Hot oil vapour, detergent and a nightly hose reach every joint of this kitchen robot. Design the seal for its large turning seams.

One housing has a flat end face, which is your datum. In it is a square groove from 105 to 110 mm diameter, 2.5 mm deep. Inside the groove a 105 mm spigot rises 3 mm above the face. The other housing's flat end faces it across a 4 mm gap, and offers a land from 112 to 116 mm diameter. Both housings are 116 mm across, and nothing may stand out beyond them.

The joint turns by up to a full turn each way at 180°/s, and every newton metre of friction is lost to the motor. The seal goes on by hand, without adhesive, before the housings meet, and must stay put when warm. Three an arm, 900 a year.

Only a thin edge should rub, so this is a V-ring: a foot that holds and a lip that seals. It is compression moulded in food-grade FKM, which stands hot oil and detergent.

The foot is 3.1 mm wide in a 2.5 mm groove, a squeeze of 19%. Rubber grows more than aluminium, so warmth tightens it further. It is 1.7 mm high and leaves room at the groove's bottom. A flange 1.4 mm thick covers the face out to 115.4 mm, just inside the housings.

The lip rises from this flange and leans outward. Its root takes up 1.1 mm of the flange's width, and square to its slope it is about 0.9 mm thick from root to tip. Free, it stands 4.4 mm high, so the 4 mm gap bends it back by 0.4 mm, and the contact stays light. Water from outside gets under the lip and pushes it against the land. The tip meets the land at about 114 mm diameter.

The part in FreeCAD (millimetres):

```python
"""Large seam ring."""

import math

import FreeCAD as App
import Part
from FreeCAD import Vector

LEAD_IN = 0.5
RING_GROOVE, RING_FOOT, RING_FOOT_H = 2.5, 3.1, 1.7  # a square groove round each port's spigot squeezes the foot of a V-ring
LIP_ROOT, LIP_TIP, LIP_BEND = 1.1, 0.9, 0.4  # the lip at a turning seam: its widths, and how far it is bent back when fitted


class LargeDrive:
    """J1 to J3: high-torque size 25 hat reducer, 70 x 25 frameless motor."""

    d, seam = 116, 4  # barrel, the rings at turning seams
    # port
    spigot = 105


LARGE = LargeDrive()


def R(radius):
    """Marks a corner of a profile as rounded; a plain number chamfers it."""
    return -radius


def profile(*corners):
    """Half section of a round piece, through corners (diameter, z[, chamfer or R])."""
    points = [Vector(d / 2, 0, z) for d, z, *_ in corners]
    turns = []
    for i, point in enumerate(points):
        size = corners[i][2] if len(corners[i]) > 2 else 0
        if not size:
            turns.append((point,))
            continue
        back = (points[i - 1] - point).normalize()
        ahead = (points[(i + 1) % len(points)] - point).normalize()
        if size > 0:
            turns.append((point + back * size, point + ahead * size))
        else:
            radius, half = -size, back.getAngle(ahead) / 2
            setback = radius / math.tan(half)
            middle = point + (back + ahead).normalize() * (radius / math.sin(half) - radius)
            turns.append((point + back * setback, middle, point + ahead * setback))

    edges = []
    for i, turn in enumerate(turns):
        edges.append(Part.LineSegment(turns[i - 1][-1], turn[0]).toShape())
        if len(turn) == 2:
            edges.append(Part.LineSegment(*turn).toShape())
        elif len(turn) == 3:
            edges.append(Part.Arc(*turn).toShape())
    return Part.Face(Part.Wire(edges))


def seam_ring_profile(j):
    """A V-ring whose foot is squeezed 19% between the walls of a port's groove, so that warmth only tightens it.
    Only its thin lip, greased with H1 grease, touches the next housing's end."""
    bore, foot = (j.spigot + RING_GROOVE + side * RING_FOOT for side in (-1, 1))
    heel, d, tip, body, high = j.d - 2 * j.seam - 0.5, j.d - 0.6, j.d - 0.6 - 2 * LIP_BEND, 0.35 * j.seam, j.seam + LIP_BEND
    return profile((bore, -RING_FOOT_H, LEAD_IN), (foot, -RING_FOOT_H, LEAD_IN), (foot, 0), (d, 0), (d, body), (heel + 2 * LIP_ROOT, body, R(0.2)),
                   (tip, high - 0.7 * LIP_TIP), (tip - 1.4 * LIP_TIP, high), (heel, body + 0.2), (bore, body + 0.2))


j = LARGE

result = seam_ring_profile(j).revolve(Vector(0, 0, 0), Vector(0, 0, 1), 360)
Part.show(result)
```
